The landing skids of our small quadcopter are thin metal tubes, 3 mm outside and 2 mm inside, cut off square and open at both ends. Each end needs a soft closure, so that it neither scratches hands and floors nor fills with soil.

The closure goes in by thumb at final assembly, must not shake out in flight, and should come off again by hand when a skid is replaced. The bore is straight and free for at least 8 mm from the end. There is no load apart from light knocks. With four ends to a frame, we need 8,000 a year.

A soft plug that simply fills the bore has a snag: pushed from behind, it swells and jams at the mouth. So the stem of this cap is only 1.6 mm thick in the 2 mm bore, and other features do the holding.

Two barbs, 2.2 mm across, grip the wall. Their edges are just 0.1 mm thick, so they fold back beside the stem on the way in. Under the head, a seat 2.1 mm across and 0.6 mm long centres the cap. The stem is 4 mm long with a chamfered tip to find the hole.

The head is a dome 3.2 mm across, which covers the tube's sharp rim with 0.1 mm to spare all round. I mould it in TPE along its axis, with the parting line at the shoulder that bears on the tube and the gate at the rim. The barbs are soft enough to pull out of the mould without slides.

CAD program (OpenSCAD, mm):

```openscad
// Skid cap. z = 0 bears on the tube's end.

$fn = 96;

LEAD_IN = 0.3;
CAP_D = 3.2;
CAP_RIM = 0.5;
CAP_STEM_D = 1.6;  // the stem stands clear of the tube's bore
CAP_STEM_LONG = 4;
CAP_BARB_D = 2.2;
CAP_BARBS = [1.8, 3];
CAP_BARB_LAND = 0.1;  // thin, so that the barbs fold back beside the stem
CAP_SEAT_D = 2.1;  // centres the dome in the bore, while the barbs hold
CAP_SEAT_LONG = 0.6;

r = CAP_D / 2;
stem = CAP_STEM_D / 2;
barb = CAP_BARB_D / 2;
seat = CAP_SEAT_D / 2;

barbs = [
    for (i = [len(CAP_BARBS) - 1 : -1 : 0])
        let (z = CAP_BARBS[i])
        for (p = [
            [stem, -z - CAP_BARB_LAND - LEAD_IN],
            [barb, -z - CAP_BARB_LAND],
            [barb, -z],
            [stem, CAP_BARB_LAND - z]
        ]) p
];
collar = [[stem, -CAP_SEAT_LONG - LEAD_IN], [seat, -CAP_SEAT_LONG], [seat, 0]];
dome = [for (i = [0 : $fn / 4]) let (a = i * 360 / $fn) [r * cos(a), CAP_RIM + r * sin(a)]];

module cap() {
    rotate_extrude()
        polygon(concat(
            [[0, -CAP_STEM_LONG], [stem - LEAD_IN, -CAP_STEM_LONG]],
            barbs,
            collar,
            [[r, 0]],
            dome
        ));
}

cap();
```
